- Joins a toy robot's upper arm to its forearm. The elbow is posed by hand and must stay put.
- Datum: elbow axis and the arm's mid-plane.
- Forearm: two cheeks, 2.4 mm to the inner and 2.5 to the outer side; room of 5.6 mm radius between them; a 4.35 mm pivot pin.
- The outer cheek has a recess round the pin, out to 4.1 mm radius and 5.1 deep. It spans 230°, plus 0.8 mm at each end, and is centred on the upper arm's line at mid-travel. Travel must end after 90°.
- Upper arm: two halves close round this part. Their floor starts 5.6 mm above the axis and is 2.4 thick, with an opening 7.4 × 5.0.
- A rubber ring, 4.5 mm bore and 1.5 thick, gives friction when squeezed to 1.15.
- Loads: 0.45 N·m; 67 N along the arm.
- 120,000 a year.

The part slides on its pivot and takes hard knocks at its stops, so it is moulded in acetal. It is 4.8 mm wide, as the cheeks allow.

A stem of 7.2 × 4.8 mm passes through the upper arm's floor and ends in a 10 mm head. The halves trap it, and 67 N loads the head's shoulders at only about 5 MPa. Sideways, 0.45 N·m gives 450 / 27.6 mm³ = 16 MPa in the stem.

The stop is a curved wall round the bore, 140° long plus 0.8 mm at each end: the recess less 90° of travel. It is 1.6 mm thick and 4.6 long. At a lever of 3 mm it meets 150 N, or about 20 MPa.

A seat 1.05 mm deep in the inner face takes the rubber ring. Closing the forearm squeezes the ring and pushes the knuckle against the outer cheek, which removes side play. The cheeks are 4.9 mm apart, so this opens 0.1 mm at the inner cheek, and seat and gap together squeeze the ring to 1.15 mm. A seat 1.15 mm deep would squeeze it only to 1.25: by 0.25 instead of 0.35. Fine grooves decorate the visible rim.

The model, in build123d:

```python
"""Elbow knuckle."""

import math
from build123d import *

DRAFT, FINE_DRAFT = 0.7, 0.55  # on walls; on pivots and in bores
GAP = 0.1  # between pieces that lie still
PLAY = 0.3  # between shells that move
RUN = 0.2  # on the diameter of a moulded pivot
CORD, SQUEEZED = 1.5, 1.15  # rubber friction rings, free and fitted
PIVOT_D = 4.4
UPPER_ARM = 22.8  # spread axis to elbow
ELBOW_D, ELBOW_W, KNUCKLE_W = 10.6, 27.2, 4.8
SLEEVE_Z = -UPPER_ARM + ELBOW_D / 2 + PLAY
SLEEVE_FLOOR = 2.4
ELBOW_LUG_W, ELBOW_LUG_R, ELBOW_LUG_L, ELBOW_LUG_ARC = 1.6, 3.9, 4.6, 140


def slope(degrees):
    return math.tan(math.radians(degrees))


def polar(radius, degrees):
    return radius * math.cos(math.radians(degrees)), radius * math.sin(math.radians(degrees))


def both_sides(half):
    """The points of a half outline, and their mirror image."""
    return [*half, *[(-p[0], *p[1:]) for p in reversed(half) if p[0]]]


def outline(points, plane=Plane.XY, inset=0.0):
    """The sketch of a polygon. A point's third number rounds its corner; an inset moves every edge inward."""
    corners = [Vector(p[0], p[1]) for p in points]
    hand = math.copysign(1, sum(a.cross(b).Z for a, b in zip(corners, corners[1:] + corners[:1])))
    arcs = []
    for before, here, after, p in zip(corners[-1:] + corners[:-1], corners, corners[1:] + corners[:1], points):
        u, v = (here - before).normalized(), (after - here).normalized()
        here += Vector(-u.Y - v.Y, u.X + v.X) * (hand * inset / (1 + u.dot(v)))
        turn = math.atan2(u.cross(v).Z, u.dot(v))
        if len(p) > 2 and p[2]:
            radius = max(p[2] - inset * math.copysign(1, turn * hand), 0.2)
            run, rise = radius * math.tan(abs(turn) / 2), radius * (1 / math.cos(turn / 2) - 1)
            arcs.append([here - u * run, here + (v - u).normalized() * rise, here + v * run])
        else:
            arcs.append([here])
    edges = []
    for arc, following in zip(arcs, arcs[1:] + arcs[:1]):
        edges += [Edge.make_three_point_arc(*arc)] if len(arc) > 1 else []
        edges.append(Edge.make_line(arc[-1], following[0]))
    face = Face(Wire(edges))
    return plane * (face if hand > 0 else -face)


def square_to(axis, level):
    """The sketch plane square to an axis: (y, z) along x, (x, z) along y, (x, y) along z."""
    return {"x": Plane.YZ.offset(level), "y": Plane.XZ.offset(-level), "z": Plane.XY.offset(level)}[axis]


def along(axis, at, level, way=1):
    """The place on an axis, given by the other two coordinates, with its z pointing one way or the other."""
    k = "xyz".index(axis)
    origin = [*at[:k], level, *at[k:]]
    return Plane(origin, x_dir=(0, 0, 1) if axis != "z" else (1, 0, 0), z_dir=[way * (a == axis) for a in "xyz"]).location


def section(points):
    """The sketch of a turned shape, from (radius, height) points."""
    return outline(points, Plane.XZ)


def turned(points, place=Location()):
    return place * Solid.revolve(section(points), 360, Axis.Z)


def rod(d, axis, at, start, end, draft=0.0, lead=0.0):
    """A round pin or hole along an axis, d across at its start. A lead chamfers the start of a pin, or, if negative, flares a hole."""
    length = abs(end - start)
    mouth = [(d / 2 - lead, 0), (d / 2, abs(lead))] if lead else [(d / 2, 0)]
    return turned([(0, 0), *mouth, (d / 2 - length * slope(draft), length), (0, length)], along(axis, at, start, math.copysign(1, end - start)))


def cut(*shapes):
    add(shapes, mode=Mode.SUBTRACT)


def lug_room(width, reach, first, last, axis, start, end, draft=0.0):
    """The shape that a radial lug sweeps between two angles. Here it is solid: the curved stop wall, whose ends meet those of the recess."""
    def rim(level, less):
        half, r = width / 2 - less, reach - less
        side = math.degrees(math.asin(half / r))
        arc = [polar(r, a) for a in (first - side, (first + last) / 2, last + side)]
        heel = [polar(half, last + 90), polar(half, first - 90)]
        if last - first > 180:
            heel = [polar(-half / math.sin(math.radians(last - first) / 2), (first + last) / 2)]
        sides = Wire.make_polygon([arc[-1], *heel, arc[0]], close=False)
        return square_to(axis, level) * Wire([Edge.make_three_point_arc(*arc), *sides.edges()])

    return Solid.make_loft([rim(start, 0), rim(end, abs(end - start) * slope(draft))], ruled=True)


KNUCKLE_STEM = 7.2

r, half, floor = ELBOW_D / 2 - GAP, KNUCKLE_STEM / 2, SLEEVE_Z + UPPER_ARM
with BuildPart() as knuckle:
    with BuildSketch(Plane.YZ):
        Circle(r)
        with PolarLocations(r + 0.25, 9, 158, 252):  # the ribbing that shows between the forearm's knuckles
            Circle(0.5, mode=Mode.SUBTRACT)
        add(outline(both_sides([(half + 0.4, 2.6), (half + 0.4, floor), (half, floor, 0.2), (half, floor + SLEEVE_FLOOR + GAP, 0.3),
                                (half + 1.4, floor + SLEEVE_FLOOR + GAP), (half + 1.4, floor + SLEEVE_FLOOR + 1.7)])))  # stem and head
    extrude(amount=KNUCKLE_W / 2, both=True)
    cut(rod(PIVOT_D + 2.5 * CORD, "x", (0, 0), SQUEEZED - GAP - KNUCKLE_W / 2, -5))  # seat of the friction ring, which also fills the gap at the inner cheek
    add(lug_room(ELBOW_LUG_W, ELBOW_LUG_R, 90 - ELBOW_LUG_ARC / 2, 90 + ELBOW_LUG_ARC / 2, "x", KNUCKLE_W / 2, KNUCKLE_W / 2 + ELBOW_LUG_L, DRAFT))  # stop lug
    cut(rod(PIVOT_D + RUN, "x", (0, 0), -KNUCKLE_W / 2, ELBOW_W / 2, -FINE_DRAFT))

result = knuckle.part
```
